- Keeps a crankshaft bearing in place between two crank webs; one stands on each side of the bearing.
- Journal: 40 mm diameter.
- From the middle of the bearing, its inner ring ends at 9 mm, and the web's face stands at 58 mm.
- Where it meets the bearing it may be no larger than 52 mm, so that the seal runs free.
- It turns with the shaft at 470 rpm. The screw that draws the web on may press it with up to 50 kN.
- Must slide on by hand during assembly.
- Eight per machine, 1,200 a year.

Only the length matters closely here: 58 - 9 = 49 mm, so that ring, spacer and web close up without a gap.

It is turned and parted from S235 tube, which gives two square faces in one clamping. The bore is 40.2 mm, to slide over the journal. At 50 mm outside, the wall is 4.9 mm and the spacer stays clear of the seal.

If it had to take the whole 50 kN, its end faces, 553 mm² inside the broken edges, would see 90 MPa, so mild steel needs no hardening. All four edges are broken by 0.5 mm, so no burr holds it off the ring.

CAD program (CadQuery, mm):

```python
"""Journal spacer, along z: z = 0 is its end on the bearing's inner ring, 9 mm from the middle of the bearing."""

import cadquery as cq

ARM_PITCH = 210
WEB = 20
WEB_GAP = 27
JOURNAL_D = 40
JOURNAL_HALF = ARM_PITCH / 2 - WEB_GAP - WEB


def spacer(bore, outside, length, edge=0.5):
    return (
        cq.Workplane("XY")
        .circle(outside / 2)
        .circle(bore / 2)
        .extrude(length)
        .edges("%CIRCLE")
        .chamfer(edge)
    )


result = spacer(JOURNAL_D + 0.2, 50, JOURNAL_HALF - 9)
```
